- One of two cheeks that hold the pilot's camera in a quadcopter's nose, each standing upright between two plates.
- Datum: the camera's tilt axis, x forward, z up.
- The plates' inner faces lie at z = ±7.5. Their slots are 7.6 x 1.8 mm with round ends, centred at x = -1.5. The upper plate is 1.5 mm thick, the lower 2 mm.
- An M2 screw on the axis holds the camera and clamps its tilt.
- The lens reaches x = 9.5 when level. Its barrel is 8.8 mm across, and the camera tilts from 30° down to 40° up.
- A post behind begins at x = -8.2.
- The camera weighs about 2 g; the real load is the nose hitting the ground.
- 10,000 a year.

To stand upright without screws of its own, the cheek has a tab at top and bottom that drops into the plates' slots. It is routed from 1.5 mm phenolic laminate, which leaves 0.3 mm of play in a 1.8 mm slot.

The tabs are 6 mm long, because the slots' round ends take up part of their 7.6 mm, and 1.3 mm high, so they stay below the thinner plate's outer face. A cutter can't leave a sharp inside corner, so each tab has a 1.2 mm round relief at its roots. Without it the shoulders would ride on the corner radius and not seat on the plates.

The front edge bows out to x = 9.4, level with the lens, to share a knock. It doesn't stand ahead of the lens, so a direct hit still reaches the glass. With the camera tilted up, the barrel's rim leads the cheek by up to about 1 mm and takes the knock first. The back stops at x = -7.1, at its rounded corners, clear of the post, and is scooped 1.6 mm between them. A 2.2 mm hole takes the pivot screw; two 4 mm holes lie ahead of it.

The part in FreeCAD (millimetres):

```python
"""Side plate, drawn flat: x is forward, y is the brief's z (up), and the thickness runs along the tilt axis."""

import FreeCAD as App
import Part
from FreeCAD import Vector

M2_CLEAR = 2.2
SIDE_T = 1.5
POST_H = 15
TAB_X = 34
TAB_L = 6
TAB_H = 1.3
RELIEF_D = 1.2  # at the tabs' roots
CAMERA_X = 35.5
SIDE_BACK, SIDE_SHOULDER, SIDE_NOSE, SIDE_SCOOP = -7.5, 6.8, 9.4, 2
SIDE_HOLE_D, SIDE_HOLE_X, SIDE_HOLE_Z = 4, 4.2, 3.8

high, tab = POST_H / 2, TAB_X - CAMERA_X
tab_back, tab_front = tab - TAB_L / 2, tab + TAB_L / 2


def line(a, b):
    return Part.LineSegment(Vector(*a), Vector(*b)).toShape()


def arc(a, b, c):
    return Part.Arc(Vector(*a), Vector(*b), Vector(*c)).toShape()


def long_side(side):
    """The edges from back to shoulder, with the tab and its reliefs; side is 1 for the top, -1 for the bottom."""
    y = side * high
    tip = side * (high + TAB_H)
    root = side * (high - RELIEF_D / 2)
    return [
        line((SIDE_BACK, y), (tab_back - RELIEF_D, y)),
        arc((tab_back - RELIEF_D, y), (tab_back - RELIEF_D / 2, root), (tab_back, y)),
        line((tab_back, y), (tab_back, tip)),
        line((tab_back, tip), (tab_front, tip)),
        line((tab_front, tip), (tab_front, y)),
        arc((tab_front, y), (tab_front + RELIEF_D / 2, root), (tab_front + RELIEF_D, y)),
        line((tab_front + RELIEF_D, y), (SIDE_SHOULDER, y)),
    ]


nose = arc((SIDE_SHOULDER, high), (SIDE_NOSE, 0), (SIDE_SHOULDER, -high))
scoop = arc((SIDE_BACK, -high), (SIDE_BACK + SIDE_SCOOP, 0), (SIDE_BACK, high))
profile = Part.Wire(long_side(1) + [nose] + long_side(-1)[::-1] + [scoop])
plate = Part.Face(profile).extrude(Vector(0, 0, SIDE_T))

# the four upright edges at the back and shoulder corners
corners = [
    e for e in plate.Edges
    if abs(e.CenterOfMass.z - SIDE_T / 2) < 0.01
    and min(abs(e.CenterOfMass.x - SIDE_BACK), abs(e.CenterOfMass.x - SIDE_SHOULDER)) < 0.01
]
plate = plate.makeFillet(0.6, corners)

holes = [Part.makeCylinder(M2_CLEAR / 2, SIDE_T + 2, Vector(0, 0, -1))]
for y in (SIDE_HOLE_Z, -SIDE_HOLE_Z):
    holes.append(Part.makeCylinder(SIDE_HOLE_D / 2, SIDE_T + 2, Vector(SIDE_HOLE_X, y, -1)))

result = plate.cut(holes)
Part.show(result)
```
